This is the outer front of a three-pole 400 A breaker. Measure x from the centreline, height from the lower end, depth from the mounting plate.
- Closes a 140 × 205 mm case front at depth 86.5; the switchboard door is at 105.
- Case screw holes: x ±62.3, heights 12 and 197.5.
- Tools reach M10 terminal bolts (x 0, ±46.5; heights 12.5, 192.5) and M5 cap screws (x ±23.25; heights 14, 191).
- Phase barriers, just under 3 mm thick, enter both ends at x ±23.25, ±69.75.
- Terminal shrouds are held by screws through this cover at x ±32, heights 7 and 198.
- Two 8 mm dials, x ±17.3, height 33.5, end at depth 101.9 under a 1.5 mm window, sealable by wire.
- An accessory cover spans heights 69 to 167.5.
- Window and accessory cover each have two 12 mm hooks, x ±65.5, heights 58.5 and 118.5, catching at depth 94.
- Flanks clear side inserts and knock-outs.
- No finger access; self-extinguishing.
- 60,000 a year.

The dials set the height of the middle. They end at depth 101.9, so the window's recess has its floor at 102 and the face round it stands at 103.5, which leaves 1.5 mm to the door. The ends cover terminals and screws, and step down to 91.

I choose flame-retardant polycarbonate, injection moulded: it insulates, and 60,000 a year pays for the mould. The main walls are 2.5 mm. The end flanges are 4.5 mm high, so they are cored 2 mm from behind to keep the same skin and avoid sink marks.

The window's hooks pass through slots in the face and catch under ledges whose undersides are open to the back. The tunnel for the seal wire is open to the back too. Mould halves that part front to back can form both, without slides.

The terminal holes are 10.5 mm: a hexagon key passes, a 12 mm test finger does not. The panel screws' 8.5 mm heads get 9 mm holes.

The model, in CadQuery:

```python
"""Front cover."""

from math import radians, tan
import cadquery as cq

WIDTH, HEIGHT, DEPTH, PITCH = 140, 205, 103.5, 46.5
HALF, SIDES, POLES = WIDTH / 2, (-1, 1), (-PITCH, 0, PITCH)
DRAFT, SHUT_OFF, WALL, PLAY = 0.6, 3.5, 2.5, 0.2
CASE = 86.5
FLANGE = 91
LEDGE = 101
RAISED, LID = (22.5, 182.5), (69, 167.5)  # heights of the raised front and of the accessory cover
TERMINAL = 12.5
POCKET = 23.5
TERMINALS = [(x, h) for x in POLES for h in (TERMINAL, HEIGHT - TERMINAL)]
MOUNTS = [(s * PITCH / 2, h) for s in SIDES for h in (14, HEIGHT - 14)]  # for ISO 4762 M5 panel screws
CORNERS = [(s * 62.3, h) for h in (12, 197.5) for s in SIDES]
SHROUD_HOLES = [(s * 32, h) for s in SIDES for h in (7, HEIGHT - 7)]
BARRIERS = [(k * PITCH / 2, h) for k in (-3, -1, 1, 3) for h in (3.5, HEIGHT - 3.5)]
KNOCKOUTS = [(127, 139.5, 94), (144.5, 165.5, 94), (176, 180, 94)]  # from, to, depth
INSERT = 90
INSERT_HALF = 19.5
INSERT_TOP = 98
LID_NOTCH = (75, 81.5)
WINDOW, WINDOW_HALF, WINDOW_T, WINDOW_HOOK, LID_HOOK = (24, 68), 66, 1.5, 58.5, 118.5
CEILING = 99.5
CATCH_X = 65.5
CATCH_DEPTH = 94
BARB_HALF = 6
SEAL_EYE, NAIL_RECESS, SEAL_SPAN, SEAL_FLOOR = (44.5, 49), (53, 60.5), (60, 65), 97.5
STUD_HOLE = 10.5
WING_HALF = 26
DIALS = [(s * 17.3, 33.5) for s in SIDES]
DIAL_D = 8
DIAL_SWEEP = 130


def about(middle, half):
    return middle - half, middle + half


def block(xs, ys, start, end, draft=DRAFT):
    """A rectangular block that narrows from one depth to the other."""
    return (
        cq.Workplane("XY", origin=(sum(xs) / 2, sum(ys) / 2, start))
        .rect(abs(xs[1] - xs[0]), abs(ys[1] - ys[0]))
        .extrude(end - start, taper=draft)
    )


def pegs(places, diameter, start, end, draft=DRAFT):
    return (
        cq.Workplane("XY", origin=(0, 0, start))
        .pushPoints(places)
        .circle(diameter / 2)
        .extrude(end - start, taper=draft)
    )


def barrier_slots(body, start, end):
    """T-slots for the phase barriers, and half of one at each corner."""
    for x, h in BARRIERS:
        body = body.cut(block(about(x, 3), about(h, 1.4), start, end))
        body = body.cut(block(about(x, 1.5), (h, 0 if h < POCKET else HEIGHT), start, end, 0))
    return body


def seal_tunnel():
    """A seal wire passes under the bridge between the eye and the nail recess, and over the window's rib."""
    return block((SEAL_EYE[1] - PLAY, NAIL_RECESS[0] + PLAY), (SEAL_SPAN[0] + 0.5, SEAL_SPAN[1] - 0.5),
                 SEAL_FLOOR - 1.5, CEILING + 0.5)


def flank_notches(body):
    """In the front cover, for the side inserts and the knock-outs."""
    for start, end, top in [(*about(INSERT, INSERT_HALF), INSERT_TOP), *KNOCKOUTS]:
        lean = (top + PLAY - CASE) * tan(radians(SHUT_OFF))
        for s in SIDES:
            body = body.cut(block((s * (HALF - 4.5), s * (HALF + lean)), (start - PLAY - lean, end + PLAY + lean),
                                  CASE, top + PLAY, SHUT_OFF))
    return body


low, high = RAISED[0] + WALL, RAISED[1] - WALL
face = DEPTH - WINDOW_T
hollow = block(about(0, HALF - WALL), (low, high), CASE, CEILING).edges("not <Z").fillet(WALL / 2)
# keeps the wall even above the lid
brow = (
    block(about(0, CATCH_X), (LID[1] + WALL, high - 1.6), CEILING - 1, LEDGE)
    .edges("not <Z")
    .fillet(WALL / 2)
)

cover = (
    block((-HALF, HALF), (0, HEIGHT), CASE, FLANGE)
    .edges(">Z")
    .chamfer(1)
    .union(block((-HALF, HALF), RAISED, CASE, LEDGE))
    .union(block(about(0, HALF - 2), (RAISED[0] + PLAY, RAISED[1] - PLAY), LEDGE, DEPTH))
    .edges(">Z")
    .chamfer(0.5)
    .cut(block((-HALF, HALF), (HEIGHT - 3, HEIGHT), FLANGE, FLANGE - 1.5, 0))
    .cut(hollow)
    .cut(brow)
)
cover = flank_notches(cover)
cover = (
    cover.cut(block((-HALF, HALF), LID, DEPTH, LEDGE, 0))
    .cut(block(about(0, CATCH_X), (LID[0] + 2, LID[1] - 2), LEDGE, CEILING, 0))
    .union(block(about(0, WING_HALF), (LID[0], 85), CEILING, LEDGE, 0))  # covers the latch when the lid is off
    .cut(block(about(0, WINDOW_HALF), (WINDOW[0], LID[0]), DEPTH, face, 0))
)
for s in SIDES:
    # notch to prise the lid off
    cover = cover.cut(block((s * (HALF - 1.5), s * HALF), LID_NOTCH, LEDGE, LEDGE - 1.5, 0))
    for h in (WINDOW_HOOK, LID_HOOK):  # ledges for the snap hooks
        cover = cover.union(block((s * CATCH_X, s * 68), about(h, BARB_HALF + 0.7), CEILING, CATCH_DEPTH))
    cover = cover.cut(
        block((s * (CATCH_X - 2.4), s * CATCH_X), about(WINDOW_HOOK, BARB_HALF + 0.5), face, CEILING, 0)
    )

# the flanges are cored from behind
core_top = FLANGE - WALL
cores = (
    cq.Workplane("XY", origin=(0, 0, CASE))
    .pushPoints([(0, RAISED[0] / 2 + 0.8), (0, HEIGHT - RAISED[0] / 2 - 0.8)])
    .rect(WIDTH - 2 * WALL, RAISED[0] - 5)
    .extrude(core_top - CASE)
)
for places, radius in ((TERMINALS, 6.8), (MOUNTS, 6), (SHROUD_HOLES, 3.1), (CORNERS, 5.6)):
    cores = cores.cut(pegs(places, 2 * radius, CASE, core_top, 0))
for x, h in BARRIERS:
    cores = cores.cut(block(about(x, 4.5), about(h, 3.2), CASE, core_top, 0))
    cores = cores.cut(block(about(x, 0.75), about(h, RAISED[0]), CASE, core_top, 0))
cover = cover.cut(cores)

cover = barrier_slots(cover, FLANGE, CASE)
for places, diameter in ((TERMINALS, STUD_HOLE), (MOUNTS, 9), (SHROUD_HOLES, 3.2), (CORNERS, 4.3)):
    cover = cover.cut(pegs(places, diameter, FLANGE, CASE))
cover = cover.cut(pegs(CORNERS, 8, FLANGE, CASE + 1.5))
cover = cover.cut(pegs(DIALS, DIAL_D + 0.3, face, CEILING, 0))
for dial, middle in zip(DIALS, (180, 90)):  # ticks: most, middle, least
    for angle in (middle - DIAL_SWEEP / 2, middle, middle + DIAL_SWEEP / 2):
        tick = (
            cq.Workplane("XY", origin=(*dial, face))
            .transformed(rotate=(0, 0, angle))
            .center(6, 0)
            .rect(2, 0.6)
            .extrude(-0.3)
        )
        cover = cover.cut(tick)

cover = cover.union(
    block((SEAL_EYE[0] - 1.5, NAIL_RECESS[1] + 1.5), (SEAL_SPAN[0] - 1.5, SEAL_SPAN[1] + 1.5),
          CEILING, SEAL_FLOOR - 1.5)
)
for xs in (SEAL_EYE, NAIL_RECESS):
    cover = cover.cut(block(xs, SEAL_SPAN, face, SEAL_FLOOR))
cover = cover.cut(seal_tunnel())

result = cover
```
